A sweeping roller turns at 800 rpm between two 3 mm steel sheets, and at each end this part holds a sealed bearing of 10 x 26 x 8 mm in line with it. With the sheet's outer face on the roller's axis as datum, the sheet has a 32.3 mm hole and three M3 threads on a 39 mm circle, the bearing must start 2.5 mm inside the face, its inner ring is 15.1 mm across, and at one end a belt pulley begins 9.5 mm outside. The belt pulls with up to about 160 N when the roller jams, dust is everywhere, and 4,800 are made a year.

A bearing seat true to its spigot is best cut in one setting, so I turn this from 6061-T6 bar, drill three holes and anodise it.

A 32 mm spigot enters the sheet's hole, and a flange 46 mm across and 4 mm thick lies on the outer face and takes the screws. The thin sheet alone would give the bearing only 3 mm of seat.

The seat is 8 mm deep, the bearing's full width, and 0.01 mm under 26 mm for a light press fit. The bearing goes in from the roller's side against a lip 2.5 mm thick. The lip's 21 mm bore lets the shaft out and stays clear of the inner ring.

The whole stands 8 mm out from the sheet and leaves 1.5 mm to the pulley. The belt's 160 N is small for the flange and its screws.

The model, in CadQuery:

```python
"""Roller bearing housing."""

import cadquery as cq

ROLLER_PCD = 39
ROLLER_FLANGE_D = 46


def revolved(profile):
    """A turned piece from its (radius, z) corners."""
    return cq.Workplane("XZ").polyline(profile).close().revolve(360, (0, 0), (0, 1))


CLEARANCE = {3: 3.4, 3.5: 4, 4: 4.5, 5: 5.5, 6: 6.6, 8: 9}  # ISO 273, medium
TIGHT = 0.01  # the seat's diameter is so much smaller than the bearing's
ROLLER_HOUSING_PROFILE = [(13.3, -2.5), (15.6, -2.5), (16, -2.1), (16, 0), (ROLLER_FLANGE_D / 2, 0), (ROLLER_FLANGE_D / 2, 4), (16, 4), (16, 8), (10.5, 8), (10.5, 5.5),
                          (13 - TIGHT / 2, 5.5), (13 - TIGHT / 2, -2.2)]  # for a 6000 bearing

housing = (
    revolved(ROLLER_HOUSING_PROFILE)
    .faces(">Z")
    .workplane(origin=(0, 0, 0))
    .polarArray(ROLLER_PCD / 2, 90, 360, 3)
    .hole(CLEARANCE[3])
)

result = housing
```
